- Holds up the antenna on a tin robot's domed cap. Heights are from the dome's inner face.
- Cap: 0.25 mm steel sheet with a 2.4 mm hole. The inside is open during fitting.
- Brass collar on the outside of the dome: 6 mm across, 2.5 high, bore 2.25. It should clamp the sheet.
- Brass knob: underside at 12.15, bore 1.95 and 3 mm deep.
- Both brass pieces are pushed on from above and must not come off or turn.
- People will pick up the toy, 88 g, by the knob, from any side.
- 50,000 a year; no visible fastener.

The sheet is too thin to hold a rod by itself, so it has to be clamped between two faces. I give the rod a head, 3.8 mm across and 0.7 mm high, which stays inside the dome. The collar, pressed down from outside, closes the clamp.

Below, the rod is 2.3 mm for the collar; above 2.75 mm it drops to 2.0 mm for the knob. The collar therefore slides freely down the upper part and grips only at its seat. Both seats are 0.05 mm over their bores and knurled, so the brass can't turn. The rod ends at 15.15 mm, the bottom of the knob's bore.

A head on a thin stepped shank is ordinary work for cold heading, so it is C10C wire, zinc plated. Lifting the toy sideways by the knob bends it most just under the knob. Even if all the weight sat at the soles, 104.6 mm from there, that would be 0.86 × 104.6 / 0.785 = 115 MPa, and cold-drawn C10C yields at about 300 MPa.

The model, in FreeCAD:

```python
"""Antenna rod. Its two seats are drawn smooth, at the diameter over their knurls."""

import FreeCAD as App
import Part
from FreeCAD import Vector

TIN = 0.25
LEAD_IN = 0.3
HEAD_Z = 64.6
HEAD_H = 20.8
DOME_H = 7.3
ROD_D = 2
COLLAR_H = 2.5
ROD_HEAD, ROD_SEAT_D, KNOB_BORE = (3.8, 0.7), 2.3, 3
KNOB_H = 5.4
HEIGHT = 110

ROD_L = HEIGHT - KNOB_H + KNOB_BORE - (HEAD_Z + HEAD_H + DOME_H - TIN)

seat = TIN + COLLAR_H

profile = [
    (0, -ROD_HEAD[1]),
    (ROD_HEAD[0] / 2, -ROD_HEAD[1]),
    (ROD_HEAD[0] / 2, 0),
    (ROD_SEAT_D / 2, 0),
    (ROD_SEAT_D / 2, seat - LEAD_IN),
    (ROD_D / 2, seat),
    (ROD_D / 2, ROD_L - LEAD_IN),
    (ROD_D / 2 - LEAD_IN, ROD_L),
    (0, ROD_L),
]
wire = Part.makePolygon([Vector(r, 0, z) for r, z in profile + profile[:1]])

result = Part.Face(wire).revolve(Vector(0, 0, 0), Vector(0, 0, 1), 360)
Part.show(result)
```
